The left end of a valve terminal closes its electronics housing, holds it to the machine and earths it.

Datum: x from the housing's left face, y from its front, z from the mounting plate; mm.
- Housing: 107 deep, 53.3 high, falling behind y 82 to 50 at the rear.
- Two M4 × 90 screws along x, at y 7 and 100, z 9, must end at x 87. Each pulls with about 700 N; heads are 7 across.
- The housing is open at y 76 to 93.4, z 11.5 to 29.5. A gasket round this opening, 2 wide, needs a flat face.
- Through the opening, a circuit board must be earthed by an M3 screw at x 13, y 85. Its underside is at z 16.4, its near edge at x 9.
- An M4 earth screw, reached from above.
- M5 mounting screws at x −22.5, y −2.7 and 98.8.
- IP65, −5 to 50 °C; 20,000 a year.

One piece must conduct, hold threads and bear two 700 N screws, so it is aluminium. At 20,000 a year, die casting gives the hollow shape directly; only the earth threads are cut afterwards.

The casting is cored from the joint face to an outer wall of about 3 mm. The screws bear on 3 mm walls inside pockets open to front and rear. Under a head the pressure is 700 N / 22.6 mm² = 31 MPa, which the alloy bears easily.

A tapering arm reaches 16.5 mm through the opening and ends flat under the board. There it gives the M3 screw about 4 mm of thread, so no wire joins board and plate. The pocket round the arm has its lower wall at z 12, 0.5 mm above the opening's edge, so the arm's underside runs into solid metal at the joint face. With the wall at z 11.5, a wedge-shaped gap would be left under the arm, 0.2 mm wide at the joint face and 2 mm deep, and die steel that thin would break away.

The 5 mm flange has a round hole in front and a slot at the rear, which allows about 1.5 mm of error either way in the drilled plate. Under its middle is a 1.5 mm relief. A raised boss gives the M4 earth screw 5.2 mm of thread.

The part in CadQuery (millimetres):

```python
"""Left end plate."""

import cadquery as cq

DEPTH = 107
COVER_TOP = 53.3
SLOPE_Y, SLOPE_TOP = 82, 50  # the covers fall away toward the rear
LINK_SCREWS = [(7, 9), (100, 9)]
LINK_WALL = 3
BUS_WINDOW = (76, 93.4, 11.5, 29.5)
BASE_BOARD_Z = 16.4
BUS_Y = 85
EARTH_POST = (13, BUS_Y)
FLANGE_H, FLANGE_X = 5, -22.5
EARTH = (FLANGE_X, DEPTH / 2, 6.7)


def rect(u0, u1, v0, v1, r=0):
    outline = cq.Sketch().push([((u0 + u1) / 2, (v0 + v1) / 2)]).rect(u1 - u0, v1 - v0).reset()
    return outline.vertices().fillet(r).reset() if r else outline


def left_plate_hollow():
    hollow = cq.Workplane("YZ")
    for x, rise, side, top in ((0, 0, 4, 48.5), (-11, 0.6, 12, 38)):
        edge = side + 4 * rise
        hollow = (
            hollow.copyWorkplane(cq.Workplane("YZ", origin=(x, 0, 0)))
            .polyline([
                (72.5 - rise, 2.5 + rise),
                (72.5 - rise, 33 + rise),
                (DEPTH - edge, 33 + rise),
                (DEPTH - edge, top),
                (edge, top),
                (edge, 20 + rise),
                (15 + rise, 20 + rise),
                (15 + rise, 2.5 + rise),
            ])
            .close()
        )
    return hollow.loft(ruled=True)


def left_plate_casting():
    plate = (
        cq.Workplane("XY")
        .polyline([(5, -0.3), (5, DEPTH + 0.3), (-3, DEPTH + 0.3), (-14.5, 97.5), (-14.5, 9.5), (-3, -0.3)])
        .close()
        .extrude(55, taper=1)
    )
    plate = plate.cut(
        cq.Workplane("XZ", origin=(0, -1, 0))
        .polyline([(-16, 37.2), (1.5, 55), (1.5, 56), (-16, 56)])
        .close()
        .extrude(-(DEPTH + 2))
    )
    plate = plate.edges().filter(lambda e: e.Center().x < -5 and e.Center().z > 1).fillet(2.5)
    plate = plate.intersect(
        cq.Workplane("YZ", origin=(-20, 0, 0))
        .polyline([(-1, -1), (DEPTH + 0.5, -1), (DEPTH + 0.5, SLOPE_TOP), (SLOPE_Y, COVER_TOP), (-1, COVER_TOP)])
        .close()
        .extrude(20)
    )
    plate = plate.cut(
        cq.Workplane("XZ", origin=(0, SLOPE_Y + 1, 0))
        .polyline([(-12.5, 40.2), (-1.5, 51.4), (-1.5, 54), (-12.5, 54)])
        .close()
        .extrude(-1.6)
    )

    base = cq.Workplane("XY")
    plate = (
        plate.union(base.placeSketch(rect(-15.2, -12, 15, 92)).extrude(17.5, taper=1))
        .union(base.placeSketch(rect(-30, -16, -9.5, 105.5, 6)).extrude(FLANGE_H, taper=2))
        .union(base.placeSketch(rect(-20, -12, 12.5, 94.5)).extrude(FLANGE_H, taper=2))
    )
    flange = cq.Workplane("XY", origin=(0, 0, FLANGE_H))
    plate = plate.union(flange.pushPoints([EARTH[:2]]).circle(10 / 2).extrude(EARTH[2] - FLANGE_H, taper=3))
    plate = plate.cut(left_plate_hollow())

    for face, floor in ((-0.3, 12), (DEPTH + 0.3, DEPTH - 12)):
        plate = plate.cut(
            cq.Workplane("XZ", origin=(0, face, 0))
            .placeSketch(rect(-15.5, 0.1 - LINK_WALL, 2.5, 17.5, 1.5))
            .extrude(face - floor, taper=1)
        )

    inner = cq.Workplane("YZ")
    # the bus gasket seals round the first, whose lower wall lies above the arm's underside:
    # a gap between them would be too thin for die steel
    y0, y1, z0, z1 = BUS_WINDOW
    plate = plate.cut(inner.placeSketch(rect(y0, y1, z0 + 0.5, z1, 1)).extrude(-11, taper=2))
    plate = plate.cut(inner.placeSketch(rect(75.5, 92, 2.5, 8, 1)).extrude(-11, taper=2))

    arm = cq.Workplane("YZ")
    for x, half, rise, drop in (
        (-11.5, 4.6, 0.5, 5.4),
        (EARTH_POST[0] - 4.2, 3.7, 0, 4.2),
        (EARTH_POST[0] + 3.5, 3.4, 0, 3.8),
    ):  # this arm earths the power board
        arm = (
            arm.copyWorkplane(cq.Workplane("YZ", origin=(x, 0, 0)))
            .moveTo(BUS_Y, BASE_BOARD_Z + (rise - drop) / 2)
            .rect(2 * half, rise + drop)
        )
    plate = plate.union(arm.loft(ruled=True))

    plate = plate.cut(inner.placeSketch(rect(96.5, 103, 20, 30.5, 1)).extrude(-4.5, taper=2))
    plate = plate.cut(
        cq.Workplane("YZ").pushPoints(LINK_SCREWS).circle(4.7 / 2).extrude(-LINK_WALL - 0.5, taper=2)
    )

    for d, ys in ((5.7, [-2.7]), (6.7, [19.5, 84.5]), (3.2, [31])):
        plate = plate.cut(
            cq.Workplane("XY", origin=(0, 0, FLANGE_H))
            .pushPoints([(FLANGE_X, y) for y in ys])
            .circle(d / 2)
            .extrude(-FLANGE_H, taper=2)
        )
    plate = plate.cut(
        cq.Workplane("XY", origin=(0, 0, FLANGE_H))
        .placeSketch(rect(FLANGE_X - 2.9, FLANGE_X + 2.9, 94.5, 103, 2.8))
        .extrude(-FLANGE_H, taper=2)
    )
    # relief under the flange
    return plate.cut(cq.Workplane("XY").placeSketch(rect(-31, -15, 26, 67.5)).extrude(1.5, taper=3))


plate = left_plate_casting()
plate = plate.cut(cq.Workplane("XY").pushPoints([EARTH[:2]]).circle(4 / 2).extrude(EARTH[2]))  # M4
plate = plate.cut(cq.Workplane("XY").pushPoints([EARTH_POST]).circle(3 / 2).extrude(BASE_BOARD_Z))  # M3

result = plate
```
